Please design the grip by which a technician pulls a 100 g fan module out of a rack switch.

It stands on a steel faceplate with another sheet behind it, 1.6 mm together. Both have two 2.9 mm holes, one above the other, 25.5 mm apart, and can be reached from behind during assembly. One finger must fit behind the grip. It may stand out 29 mm from the faceplate.

The fan breathes through the honeycomb behind the grip, so block as little as you can. Expect a pull of 100 N now and then, when someone forgets to unfasten the module. The grip must be blue, since the colour tells the airflow direction, and handling must not wear the colour off. 50,000 a year.

A bent rod shades the honeycomb least: a strip 4 mm wide. It stands out 26 mm and leaves 22 mm behind the bar and 21.5 mm between the legs, enough for a finger.

Taken as a bar hinged at both legs, which is worse than the real frame, 100 N gives 100 × 25.5 / 4 = 640 N·mm. On a 4 mm rod that is 100 MPa, which 6063-T6 bears. Aluminium also takes a blue anodised layer that doesn't flake like paint.

Both bends have the same 7.5 mm radius, so one tool forms them. The rod is bent soft and aged afterwards.

Each leg is tapped M2.5 from its end, 6.5 mm deep, leaving 0.75 mm of wall round the thread. An M2.5 × 6 screw from behind passes the 1.6 mm of sheet and engages 4.4 mm. The drilled hole ends at 8 mm, well inside the 16.5 mm straight leg.

The model, in CadQuery:

```python
"""Handle."""

import cadquery as cq

ROD = 4
HANDLE_Z = (10.3, 35.8)
HANDLE_OUT = 24
HANDLE_R = 7.5
HANDLE_THREAD = 2.5
HANDLE_TAP = 6.5
HANDLE_CORE = 2.05
HANDLE_DRILL = 8


span = HANDLE_Z[1] - HANDLE_Z[0]
path = (
    cq.Workplane("XZ")
    .moveTo(0, 0)
    .lineTo(-HANDLE_OUT + HANDLE_R, 0)
    .tangentArcPoint((-HANDLE_OUT, HANDLE_R), relative=False)
    .lineTo(-HANDLE_OUT, span - HANDLE_R)
    .tangentArcPoint((-HANDLE_OUT + HANDLE_R, span), relative=False)
    .lineTo(0, span)
)
handle = (
    cq.Workplane("YZ")
    .circle(ROD / 2)
    .sweep(path)
    .copyWorkplane(cq.Workplane("YZ"))
    .pushPoints([(0, 0), (0, span)])
    .cboreHole(HANDLE_CORE, HANDLE_THREAD, HANDLE_TAP, HANDLE_DRILL)
)

result = handle
```
